- Lower half of a drone's slide-in battery; a lid closes it, with a tongue that fills the front wall's notch above the socket. Datum: bay floor, centreline, and the face of the bay's plug at the front; mm.
- Contents: two cells, 18.4 x 65, 46 g each, axes 10.5 up and 9.35 off centre, starting 7.8 behind the plug. A circuit board stands 0.55 ahead of them, its lower edge 3 up; the cells' welded tabs, 0.3 thick, and the board's insulating paper, 0.25, fill that gap.
- Socket, 14 wide and 5 high, centred 10.5 up, flush with the plug's face.
- Bay: 39.8 wide, 21.3 high, 78 long. Along the floor's edges run 45° keys, from 16.55 off centre at the floor outward. The pack must enter only right way up.
- The lid lies 20.1 up. Its latch tongue, 8 wide on the centreline, dips 3.2 below that at the back.
- A spring, 6 across, pushes on the front, 3.8 up, with 11.6 N.
- The cells must not hit the board in a knock on the nose.
- Handled often; 500,000 a year.

The case wraps two cells as closely as moulding allows, because its size sets the bay's. It is a PC-ABS tub with 0.9 mm walls, 74.3 mm long, 39.3 mm wide and 19.8 mm deep. Half a degree of draft lets it leave the mould, which parts at the rim.

- The lower corners are bevelled by 3 mm at 45°. They pass the bay's keys with 0.2 mm sideways; square upper corners would hit them, so an inverted pack stays out. The same bevels centre the socket before it meets the plug.
- The front's upright corners have 0.6 mm lead-ins.
- Two saddles, 10 mm from the cells' ends, fit their curve with 0.1 mm for glue.
- A sill, 1.2 mm thick, stands just ahead of the cells and overlaps their lower edge by 1.5 mm. Alone it wouldn't stop them before the board does: it stands 0.1 mm from them, while the tabs and the paper leave no gap at all. So that 0.1 mm is filled with glue that sets hard, laid behind the sill before the cells go in, and the sill takes the knock. The sill's faces have the same half degree of draft as the tub.
- The front wall is notched for the socket, and the back wall 3.8 mm deep for the latch. The notches' sides slope by 3°, so the mould's halves shut there without rubbing.

The part in FreeCAD (millimetres):

```python
"""Battery case. +x is the front and z is up; the bay's floor is at z = 25, and the face of its plug at x = 26."""

import math
import FreeCAD as App
import Part
from FreeCAD import Vector

SIDES = (-1, 1)
WALL = 0.9
PLAY = 0.3
DRAFT = 0.7
SHUT_OFF = 3
INNER_R = 0.5
SKY = 60
FLOOR_Z = 25
CELL_D = 18.4
CELL_L = 65
CELL_X = -46.8
CELL_Y = 9.35
CELL_Z = 35.5
PACK_BACK, PACK_FRONT, PACK_W, PACK_LEAD_IN, LID_Z = -48.3, 26, 39.3, 0.6, 45.1
KEY = 3
LATCH_W = 8
LATCH_DIP = 3.8
SADDLE_IN = 10
SADDLE_GLUE = 0.1
CONTACT_W = 14
CONTACT_H = 5
GUARD = (1, 34, 15)
CELLS_FRONT = CELL_X + CELL_L


def lean(height, angle=DRAFT):
    return abs(height) * math.tan(math.radians(angle))


def mirrored(half):
    """The corners of a plan that is the same left and right, from those of its left half."""
    return [(x, -y) for x, y in half if y] + half[::-1]


def rectangle(x0, x1, y0, y1):
    return [(x0, y0), (x1, y0), (x1, y1), (x0, y1)]


def outline(corners, z=0, inset=0):
    """A wire through the counterclockwise corners, moved inward by inset."""
    spots = [Vector(x, y, z) for x, y in corners]
    runs = [(after - here).normalize() for here, after in zip(spots, spots[1:] + spots[:1])]
    up = Vector(0, 0, 1)
    bends = []
    for k, spot in enumerate(spots):
        bends.append(spot + up.cross(runs[k - 1] + runs[k]) * (inset / (1 + runs[k - 1].dot(runs[k]))))
    return Part.makePolygon(bends + bends[:1])


def tapered(corners, start, end, draft=DRAFT, inset=0):
    """The outline at start, drawn to end with draft."""
    return Part.makeLoft([outline(corners, start, inset), outline(corners, end, inset + lean(end - start, draft))], True, True)


PACK_Z, PACK_L = FLOOR_Z + PLAY, PACK_FRONT - PACK_BACK


def pack_tub(inset=0):
    """It narrows toward its floor, and its lower corners are bevelled."""
    half, foot = PACK_W / 2, PACK_W / 2 - KEY
    corners = [(PACK_BACK, half), (PACK_FRONT - PACK_LEAD_IN, half), (PACK_FRONT, half - PACK_LEAD_IN)]
    tub = tapered(mirrored(corners[:1] + [(PACK_FRONT, half)] if inset else corners), LID_Z + inset, PACK_Z + inset, 0.5, inset)
    section = outline([(-foot, PACK_Z), (foot, PACK_Z), (foot + 2 * KEY, PACK_Z + 2 * KEY), (foot + 2 * KEY, SKY), (-foot - 2 * KEY, SKY), (-foot - 2 * KEY, PACK_Z + 2 * KEY)], PACK_BACK - 1, inset)
    bevelled = Part.Face(section).extrude(Vector(0, 0, PACK_L + 2))
    bevelled.Placement = App.Placement(Vector(0, 0, 0), App.Rotation(Vector(1, 1, 1), 120))  # x, y, z to y, z, x
    return tub.common(bevelled)


def saddle(x, width, root, tip, thickness):
    """A web across both cells, with room for its glue."""
    web = tapered(rectangle(x - thickness / 2, x + thickness / 2, -width / 2, width / 2), root, tip)
    cells = []
    for s in SIDES:
        circle = Part.Circle(Vector(x - thickness, s * CELL_Y, CELL_Z), Vector(1, 0, 0), CELL_D / 2 + SADDLE_GLUE)
        # two arcs that meet at the bottom, where the cell's seat touches the floor
        arcs = Part.Wire([circle.toShape(0, math.pi), circle.toShape(math.pi, 2 * math.pi)])
        cells.append(Part.Face(arcs).extrude(Vector(2 * thickness, 0, 0)))
    return web.cut(cells)


def pack_notches():
    """For the socket in the front wall, and for the latch to dip in at the back."""
    return [
        tapered(rectangle(PACK_FRONT - 2, PACK_FRONT + 1, -(CONTACT_W + PLAY) / 2, (CONTACT_W + PLAY) / 2), CELL_Z - CONTACT_H / 2 - 0.1, LID_Z + 1, -SHUT_OFF),
        tapered(rectangle(PACK_BACK - 1, PACK_BACK + 2, -LATCH_W / 2 - PLAY, LATCH_W / 2 + PLAY), LID_Z - LATCH_DIP, LID_Z + 1, -SHUT_OFF),
    ]


room = pack_tub(WALL)
room = room.makeFillet(INNER_R, room.Edges)
for x in (CELL_X + SADDLE_IN, CELLS_FRONT - SADDLE_IN):
    room = room.cut(saddle(x, PACK_W, PACK_Z, PACK_Z + 5, 1.2))
sill = CELLS_FRONT + SADDLE_GLUE  # it stops the cells in a knock on the nose; hard glue fills the gap behind it
room = room.cut(tapered(rectangle(sill, sill + 1.2, -PACK_W / 2, PACK_W / 2), PACK_Z, CELL_Z - GUARD[2] / 2 - 0.2, 0.5))
case = pack_tub().cut([room] + pack_notches())

result = case.removeSplitter()
Part.show(result)
```
